A rover's rear axle rolls freely on a hollow shaft; this housing carries that shaft's bearings at the tail of the front body. Positions are from the front axle, backward.

- Spine tube: 31.9 mm outside, ends at 364. Vertical 4 mm cross pins lock it at 352.
- Body clamp: grips a 48 mm round from 368 to 394.
- Angle sensor: 10 mm across, comes in from above at 377.
- Bearings, 25 x 42 x 9: at 395 to 404 and 447 to 456, with a spacer between.
- The shaft arrives from behind, already built up, with a 38 mm locknut ahead of the bearings.
- Rear cover: seats at 459, 64 mm across, with a 41.95 mm spigot 3 long and four M3 threads at 28 mm radius, 45 degrees off the vertical. It has to seal.
- Pitching moment 32 Nm; roll stop torque 16 Nm.
- Outdoors, in dust and rain. Five a year.

Everything here is round and on one axis, so I turn it from 6061 and anodise it.

The built-up shaft enters from behind, so behind the spine's socket the bores only widen: 28, 39.5 and 42 mm. One 42 mm bore from 395 to the rear face seats both bearings and is cut in one pass, so they line up. A 1.25 mm step at 395 stops the front outer ring, and the cover closes the stack.

The bearings are 52 mm apart, so 32 Nm puts 615 N on each. The wall around them is 3 mm; the same moment gives only 7 MPa in that section.

The spine's socket is 24 mm long with an 8 mm wall. At 16 Nm the two pin ends would carry 500 N each even without the bond and the clamp. A 64 x 5 mm collar takes the cover's screws from the front, and a small step at its mouth holds an O-ring.

The model, in build123d:

```python
"""Roll housing, drawn along z, which counts backward from the front axle; x points up."""

import math
from collections import namedtuple
from functools import cache
from build123d import *

DOWEL_D = 4
SPINE_D = 32
SPINE_END = 364
SPINE_PINS = (63, 352)
ROLL_BEARING = (25, 42, 9)  # 61905
HOUSING_D = 48
HOUSING_FROM = 340
HOUSING_TO = 459
COLLAR_D = 64
COLLAR_T = 5
COVER_BOLT = 28
GLAND = (2.8, 0.8)
ROLL_BEARING_Y = 395
ROLL_SENSOR_Y = 377
PITCH = {2: 0.4, 2.5: 0.45, 3: 0.5, 4: 0.7, 5: 0.8, 12: 1, 16: 1}
CLEAR = {2: 2.4, 2.5: 2.9, 3: 3.4, 4: 4.5, 5: 5.5}
DOWN = (0, 0, -1)
BASE = (Align.CENTER, Align.CENTER, Align.MIN)
CUT = Mode.SUBTRACT
Bore = namedtuple("Bore", "at along d depth kind sink", defaults=("drill", 0))


def drill(bores):
    """Cuts a list of holes into the part being built."""
    for at, along, d, depth, kind, sink in bores:
        with Locations(Plane(at, z_dir=along)):
            Cylinder(d / 2, depth, align=BASE, mode=CUT)
            if kind == "tap":
                Cylinder((d - PITCH[d]) / 2, depth + 3 * PITCH[d], align=BASE, mode=CUT)
            if sink:
                Cone(sink / 2, d / 2, (sink - d) / 2, align=BASE, mode=CUT)


def polar(r, angle, z=0):
    return r * math.cos(math.radians(angle)), r * math.sin(math.radians(angle)), z


def radial(r, angle, z, *sizes):
    return Bore(polar(r, angle, z), polar(-1, angle), *sizes)


def corners(profile):
    """(radius, z) points of a turned profile given as (diameter, z) or (diameter, z, chamfer)."""
    points, out = [Vector(p[0] / 2, p[1]) for p in profile], []
    for k, (here, given) in enumerate(zip(points, profile)):
        sides = (points[k - 1], points[(k + 1) % len(points)])
        out += [here + (side - here).normalized() * given[2] for side in sides] if len(given) > 2 else [here]
    return [(p.X, p.Y) for p in out]


def half_section(profile):
    with BuildSketch(Plane.XZ) as sketch:
        with BuildLine():
            Polyline(corners(profile), close=True)
        make_face()
    return sketch.sketch


def turned(profile, bores=()):
    with BuildPart() as part:
        revolve(half_section(profile), Axis.Z)
        drill(bores)
    return part.part


def gland(bore, z):
    """The step for an O-ring at a bore's mouth."""
    return [(bore + GLAND[0], z), (bore + GLAND[0], z - GLAND[1]), (bore, z - GLAND[1], 0.3)]


ROLL_HOUSING = [(SPINE_D, HOUSING_FROM, 0.5), (HOUSING_D, HOUSING_FROM, 1), (HOUSING_D, HOUSING_TO - COLLAR_T), (COLLAR_D, HOUSING_TO - COLLAR_T, 0.5), (COLLAR_D, HOUSING_TO, 0.3),
                *gland(ROLL_BEARING[1], HOUSING_TO), (ROLL_BEARING[1], ROLL_BEARING_Y), (39.5, ROLL_BEARING_Y), (39.5, SPINE_END + 3), (28, SPINE_END + 3), (28, SPINE_END), (SPINE_D, SPINE_END)]
COVER_ANGLES = (45, 135, 225, 315)
ROLL_HOUSING_BORES = [radial(HOUSING_D / 2, 0, ROLL_SENSOR_Y, 10.1, 6), radial(HOUSING_D / 2, 0, SPINE_PINS[1], DOWEL_D - 0.03, HOUSING_D, "ream"),
                      *[Bore(polar(COVER_BOLT, a, HOUSING_TO), DOWN, CLEAR[3], COLLAR_T) for a in COVER_ANGLES]]


@cache
def make_roll_housing():
    return turned(ROLL_HOUSING, ROLL_HOUSING_BORES)


result = make_roll_housing()
```
